An octagonal ring turns about a vertical axis. This part is the side at its top or bottom, where the ring is screwed to a pivot.

Datum: the pivot's centre on the flange face; x runs along the side.

- Neighbouring sides are 22 mm thick radially and 45 mm deep. They meet this one at 135 degrees, with corners 397 mm apart on the centre line.
- Corner plates on both 22 mm faces take 4 mm rivets, 20 and 50 mm from each corner.
- Flange: 36 mm across, with M4 threads 12.5 mm from the centre along and across, a 17 mm central recess, and a 4 mm dowel at x 12.5, 7 mm to one side.
- A 36 mm clamping disc with a 17 mm pilot comes from the ring's inside.
- A 6 mm lock pin enters at x 46, with 400 N.
- At the bottom, a 3 mm cable leaves the hub toward one neighbour and a 2.2 mm cable toward the other, both protected.
- Bending at the hub: 16 N m.
- 120 a year.

The cables want a hollow part, and the neighbours set the outside. So this is 22 × 45 mm tube in 6063-T6 with a 1.5 mm wall, sawn with 22.5 degree mitres to 397 mm on the centre line.

The outer wall seats on the flange. It has a 17 mm hole for the disc's pilot, four 4.5 mm screw holes and a reamed 4 mm dowel hole. The inner wall has a 38 mm opening that lets the 36 mm disc and a screwdriver in.

These holes make the hub the weakest section, with a modulus of about 390 mm³. 16 N m gives 41 MPa, against some 170 MPa for the alloy.

The lock pin enters a reamed 6 mm hole in the outer wall: 400 / (6 × 1.5) = 44 MPa, so no bush is needed. Rivet holes are drilled in a jig. The fits are masked before powder coating.

The model, in build123d:

```python
"""Yaw hub side. The origin is on the tube's centre line, 11 mm inside the flange face, which lies at +y."""

import math
from build123d import *

PROFILE = 30
M4_CLEAR = 4.5
RING_W, RING_H, TUBE_R = 22, 45, 2  # extruded to order
WALL = 1.5
MITRE = 22.5
YAW_FLATS = 980
PITCH_FLATS = 900
GUSSET_HOLES = (20, 50)  # from the corner
RIVET_HOLE = 4.2
ACCESS_D = 38
SLANT = math.tan(math.radians(MITRE))
YAW_SIDE, PITCH_SIDE = ((flats - RING_W) * SLANT for flats in (YAW_FLATS, PITCH_FLATS))  # on the centre line
HUB_PCD = 25
PILOT_D = 17
DOWEL_D = 4
DOWEL_Y = 7
YAW_LOCK_R = 46
PLUNGER_PIN = 6
HUB_HOLES = [(x * HUB_PCD / 2, y * HUB_PCD / 2) for x, y in ((1, 0), (0, 1), (-1, 0), (0, -1))]
YAW_DOWEL = (HUB_PCD / 2, -DOWEL_Y)


def tube_section(w, h, wall):
    with BuildSketch() as section:
        RectangleRounded(w, h, TUBE_R)
        RectangleRounded(w - 2 * wall, h - 2 * wall, TUBE_R - wall, mode=Mode.SUBTRACT)
    return section.sketch


def cut_length(section, length, mitre=0):
    """A section along x, centred; mitres make its +y side the longer one."""
    with BuildPart() as bar:
        extrude(Plane.YZ * section, amount=length / 2 + PROFILE * bool(mitre), both=True)
        for side in (-1, 1) if mitre else ():
            split(bisect_by=Plane((side * length / 2, 0, 0), z_dir=(-side, math.tan(math.radians(mitre)), 0)))
    return bar.part


def side_rivets(length):
    return [side * (length / 2 - at) for side in (-1, 1) for at in GUSSET_HOLES]


def riveted_tube(w, h, wall, length, mitre, rivets):
    with BuildPart() as tube:
        add(cut_length(tube_section(w, h, wall), length, mitre))
        with Locations(*[(x, 0) for x in rivets]):
            Cylinder(RIVET_HOLE / 2, 2 * h, mode=Mode.SUBTRACT)
    return tube.part


def ring_side(length):
    return riveted_tube(RING_W, RING_H, WALL, length, MITRE, side_rivets(length))


YAW_HUB_FITS = [(YAW_DOWEL, DOWEL_D), ((YAW_LOCK_R, 0), PLUNGER_PIN)]  # the yaw lock's pin enters the ring itself
length = YAW_SIDE
fitted = YAW_HUB_FITS

with BuildPart() as side:
    add(ring_side(length))
    with BuildSketch(Plane.XZ):
        Circle(ACCESS_D / 2)
    extrude(amount=RING_W, mode=Mode.SUBTRACT)
    with BuildSketch(Plane.XZ):
        Circle(PILOT_D / 2)
        with Locations(*HUB_HOLES):
            Circle(M4_CLEAR / 2)
        for at, d in fitted:
            with Locations(at):
                Circle(d / 2)
    extrude(amount=-RING_W, mode=Mode.SUBTRACT)

result = side.part
```
